Eight of these posts hold the two body plates of a small quadcopter 25 mm apart; at 3,000 craft that makes 24,000 a year. An M2 x 8 screw comes up through the 3 mm lower plate, and an M2 x 7 comes down through the 2 mm upper one, both on the post's axis. Each is tightened to a pull of about 500 N. Upper plate and battery add only a few newtons in flight. Pilots open the body often, so the threads must last. A soft moulding with round bores is pushed over the two rear posts. The nearest other neighbour, a camera plate, stands 2.6 mm from the axis of some posts. The craft is short of grams, so weigh each post with eight in mind.

Each screw enters 5 mm: 8 less 3 below, 7 less 2 above. I tap 6.4 mm deep in an 8 mm drilled hole, so that no screw bottoms before it clamps, and the middle stays solid.

The outside is 3.5 mm. Round the M2 thread that leaves a 0.75 mm wall with π/4 x (3.5² - 2²) = 6.5 mm², so 500 N gives 77 MPa. 6061-T6 yields near 275 MPa. A post weighs about 0.5 g; in steel it would be 1.5 g, or 8 g more on the craft. The radius of 1.75 mm also keeps clear of the camera plate.

It is turned from bar, drilled and tapped from both ends, then tumbled and anodised against wear. Both ends are alike, so it cannot go in upside down. A 0.15 mm broken edge keeps burrs off the plates.

CAD program (build123d, mm):

```python
"""Standoff."""

import math
from build123d import *

STANDOFF_D, STANDOFF_L = 3.5, 25
STANDOFF_THREAD, STANDOFF_DRILLED = 6.4, 8
M2 = 2
M2_CORE = 1.6
EDGE = 0.15  # broken edge of turned pieces


def outline(corners):
    """The face within a closed run of corners (x, y, radius)."""
    spots, runs = [Vector(x, y) for x, y, _ in corners], []
    for k, (spot, corner) in enumerate(zip(spots, corners)):
        back, on = (spots[k - 1] - spot).normalized(), (spots[(k + 1) % len(spots)] - spot).normalized()
        half, r = math.radians(back.get_angle(on)) / 2, corner[2]
        if r:
            reach = r / math.tan(half)
            runs.append((spot + back * reach, spot + (back + on).normalized() * (r / math.sin(half) - r), spot + on * reach))
        elif half < math.pi / 2 - 1e-6:
            runs.append((spot,))
    edges = []
    for run, following in zip(runs, runs[1:] + runs[:1]):
        if len(run) == 3:
            edges.append(Edge.make_three_point_arc(*run))
        if (following[0] - run[-1]).length > 1e-6:
            edges.append(Edge.make_line(run[-1], following[0]))
    face = Face(Wire(edges))
    return face if face.normal_at().Z > 0 else -face


def turned(profile):
    """The half section (radius, z) of a round piece, in the XZ plane."""
    return Plane.XZ * outline([(*p, 0)[:3] for p in profile])


def drilled(d, z, depth, way):
    """Profile points of a drill's hole from the axis outward, 140 degree point."""
    return [(0, z + way * (depth + d / 2 * math.tan(math.radians(20)))), (d / 2, z + way * depth)]


r = STANDOFF_D / 2
end = drilled(M2_CORE, 0, STANDOFF_DRILLED, 1) + [(M2_CORE / 2, STANDOFF_THREAD), (M2 / 2, STANDOFF_THREAD), (M2 / 2, 0), (r - EDGE, 0), (r, EDGE)]
with BuildPart() as standoff:
    revolve(turned(end + [(x, STANDOFF_L - z) for x, z in end[::-1]]), Axis.Z)

result = standoff.part
```
